- Job: carry the lid of a sealed controller case on a field machine that is hosed down.
- Sits on the end of the case wall, a rectangular steel tube 200 x 120 mm outside and 192 x 112 mm inside, with 4 mm inside corners.
- Above it: a gasket squeezed to 1.7 mm and a 2.7 mm lid, held by six M5 x 12 screws. From the middle of the case they stand at x = −108, 0 and 108 mm, y = ±68 mm.
- Water must not get in past the screws.
- Boards and plugs go in through the opening, so keep it clear.
- Room: 250 x 170 mm. 150 a year.

All six screws stand outside the tube: the long-side rows are 8 mm out from its wall. That decides the shape, a flat frame that overhangs the wall all round. Water that creeps down a thread then ends up outside the case, and the holes can go right through.

Plate of 6.35 mm gives an M5 screw more than one diameter of thread. The tips come out 1.3 mm below, in the open, where they do no harm.

The window is 192 x 112 mm with 4 mm corners, flush with the inside of the tube, so nothing narrows the way in. From its edge to the middle of the side screws there are 12 mm of land for the gasket. Outside them another 8 mm brings the frame to 232 x 152 mm. I laser-cut it from mild steel, which welds to the tube, and drill and tap it in a jig.

CAD program (build123d, mm):

```python
"""Case rim."""

from build123d import *

T6 = 6.35
CASE_TUBE = (200, 120, 4, 8)
LID = (232, 152)
LID_SCREWS = (108, 136)
STOP_AT = (0, -10)


def sweep_section(plane, section, start, end, mode=Mode.ADD):
    """Extrudes a section along the plane's normal, from start to end."""
    extrude(plane.offset(start) * section, end - start, dir=plane.z_dir, mode=mode)


def drill(plane, d, *points, depth=None):
    """Holes along the plane's normal: right through, or so deep under the plane."""
    with BuildSketch() as circles:
        with Locations(*points):
            Circle(d / 2)
    sweep_section(plane, circles.sketch, -(depth or 1000), 0 if depth else 1000, Mode.SUBTRACT)


LID_HOLES = [(i * LID_SCREWS[0], j * LID_SCREWS[1] / 2) for i in (-1, 0, 1) for j in (-1, 1)]
t = T6
hole = 5
window = True

with BuildPart() as plate:
    with BuildSketch():
        RectangleRounded(*LID, 8)
        if window:
            RectangleRounded(CASE_TUBE[0] - 2 * CASE_TUBE[2], CASE_TUBE[1] - 2 * CASE_TUBE[2], 4, mode=Mode.SUBTRACT)
        else:
            with Locations(STOP_AT):
                Circle(22.3 / 2, mode=Mode.SUBTRACT)  # panel hole of a 22 mm button
    extrude(amount=t)
    drill(Plane.XY, hole, *LID_HOLES)

result = plate.part
```
